Design the upright arm that carries the driven end of a tilting beam. Datum: the tilt axis where it crosses the arm's outer face; depths run inward.

- Frame below: a band 50 mm wide, curved between radii 120 and 127 mm about a centre 65 mm below the axis and 127 mm inward. From 18° to 30° below level the frame fills only the inner half, up to 123.5 mm. Two M3 bolts at 24°, 22 mm apart.
- Bearing 8 x 22 x 7: from 7 to 14 mm deep, pressed in from outside. Its inner ring and an 11 mm collar turn.
- Servo bracket: a 21.7 mm spigot enters 6.7 mm. Two M3 screws 10 mm each side, 17 mm below the axis.
- Beam's end: 16 mm deep.
- Loads: 10 N in any direction at the bearing; 0.31 N m from the servo.
- Replaceable with hand tools. Two a year, indoors.

The arm continues the frame's 50 x 7 mm band, straight up to a round top about the tilt axis. It is PETG, printed on edge so that the layers follow the curve. Below 18° only the outer 3.5 mm goes on, to lap with the frame. At the two bolt holes the bending stress is 10 N x 115 mm / (43.2 x 3.5² / 6) = 13 MPa. Two bolts free the arm from the frame.

The bearing lies deeper than the band is thick, so a 32 mm boss stands 8.2 mm inward, 0.8 mm short of the beam. One bore, 21.92 mm and 14 mm deep, takes the bearing with 0.08 mm of press and then the bracket's spigot. Servo and bearing thus share a centre. It is bored after printing, since a printed hole isn't round enough for a press fit.

A 1.2 mm lip with an 18.5 mm opening stops the outer ring and clears what turns. Two 4 mm holes, 5.5 mm deep, take brass inserts for the bracket. Free outer edges have 0.8 mm chamfers.

CAD program (FreeCAD, mm):

```python
"""Far arm. The origin is the centre of the band's curve, 127 mm inward of the datum and 65 mm below it; x points outward and z up."""

import math
import FreeCAD as App
import Part
from FreeCAD import Vector

OUTWARD, INWARD = Vector(1, 0, 0), Vector(-1, 0, 0)


def polar(radius, degrees):
    return Vector(radius * math.cos(math.radians(degrees)), 0, radius * math.sin(math.radians(degrees)))


def both(points):
    """Each point and its mirror image across the first coordinate."""
    return [(side * x, *rest) for x, *rest in points for side in (1, -1)]


M3_CLEAR = 3.4
M3_INSERT = 4
WASHER_SEAT = 7.6
SEAT_PRESS, LEAD_IN = 0.08, 0.4  # bearing seats are this much under size, and have this chamfer
ARM_RISE = 65
BAND_R, BAND_T, BAND_W, ARM_EDGE = 120, 7, 50, 0.8
BAND_OUT, LAP_R = BAND_R + BAND_T, BAND_R + BAND_T / 2
LAP_FROM = 18
LAP_TO = 30
LAP_ROUND = 1
SPLICE_ANGLE = 24
SPLICE_PITCH = 22
SPOT = 0.2
TILT_OD = 22
LIP_D = 18.5
TILT_SEAT = TILT_OD - SEAT_PRESS
FAR_SEAT_DEEP = 14
ARM_INSERT_HOLE_L = 5.5
BOSS_D = 32
FAR_LIP_T = 1.2
FAR_BOSS_H = FAR_SEAT_DEEP + FAR_LIP_T - BAND_T
CRADLE_SCREWS = both([(10, -17)])


def band_arc(radius, start, end):
    """Arc about the band's centre, between two angles below the level of its centre."""
    return Part.Arc(polar(radius, -start), polar(radius, -(start + end) / 2), polar(radius, -end)).toShape()


def splice_bolts(radius):
    """Places on the splice at that radius."""
    return [polar(radius, -SPLICE_ANGLE) + Vector(0, side * SPLICE_PITCH / 2, 0) for side in (1, -1)]


ARM_FACE = Vector(BAND_OUT, 0, ARM_RISE)


def arm_body(boss_h, boss_bore, seat_deep):
    """All but the insert holes: band, round top, half lap, boss and bearing seat."""
    profile = Part.Wire([
        band_arc(BAND_OUT, 0, LAP_TO),
        Part.LineSegment(polar(BAND_OUT, -LAP_TO), polar(LAP_R, -LAP_TO)).toShape(),
        band_arc(LAP_R, LAP_TO, LAP_FROM),
        Part.LineSegment(polar(LAP_R, -LAP_FROM), polar(BAND_R, -LAP_FROM)).toShape(),
        band_arc(BAND_R, LAP_FROM, 0),
        Part.LineSegment(polar(BAND_R, 0), polar(BAND_OUT, 0)).toShape(),
    ])
    band = Part.Face(profile).translated(Vector(0, -BAND_W / 2, 0)).extrude(Vector(0, BAND_W, 0))

    half = BAND_W / 2
    low_left, top_left = Vector(BAND_OUT, -half, 0), Vector(BAND_OUT, -half, ARM_RISE)
    low_right, top_right = Vector(BAND_OUT, half, 0), Vector(BAND_OUT, half, ARM_RISE)
    outline = Part.Wire([
        Part.LineSegment(low_left, top_left).toShape(),
        Part.Arc(top_left, Vector(BAND_OUT, 0, ARM_RISE + half), top_right).toShape(),
        Part.LineSegment(top_right, low_right).toShape(),
        Part.LineSegment(low_right, low_left).toShape(),
    ])
    upright = Part.Face(outline).extrude(INWARD * BAND_T)
    arm = band.fuse(upright).removeSplitter()

    rim = [e for e in arm.Edges
           if e.Length > BAND_W / 2 and (abs(e.CenterOfMass.y) > 1 or e.CenterOfMass.z > ARM_RISE)]
    arm = arm.makeChamfer(ARM_EDGE, rim)
    lap_end = [e for e in arm.Edges
               if e.Length > BAND_W / 2 and e.CenterOfMass.z < polar(BAND_R, -LAP_TO).z]
    arm = arm.makeFillet(LAP_ROUND, lap_end)

    boss = Part.makeCylinder(BOSS_D / 2, BAND_T + boss_h, ARM_FACE, INWARD)
    arm = arm.fuse(boss).removeSplitter()
    cuts = [
        Part.makeCylinder(boss_bore / 2, BAND_T + boss_h, ARM_FACE, INWARD),
        Part.makeCylinder(TILT_SEAT / 2, seat_deep, ARM_FACE, INWARD),
        Part.makeCone(TILT_SEAT / 2 + LEAD_IN, TILT_SEAT / 2, LEAD_IN, ARM_FACE, INWARD),
    ]
    outward = polar(1, -SPLICE_ANGLE)
    for place in splice_bolts(BAND_OUT - SPOT):
        cuts.append(Part.makeCylinder(WASHER_SEAT / 2, 2, place, outward))
        cuts.append(Part.makeCylinder(M3_CLEAR / 2, BAND_T, place, outward * -1))
    for tool in cuts:
        arm = arm.cut(tool)
    return arm.removeSplitter()


arm = arm_body(FAR_BOSS_H, LIP_D, FAR_SEAT_DEEP)
for y, z in CRADLE_SCREWS:
    arm = arm.cut(Part.makeCylinder(M3_INSERT / 2, ARM_INSERT_HOLE_L, ARM_FACE + Vector(0, y, z), INWARD))

result = arm
Part.show(result)
```
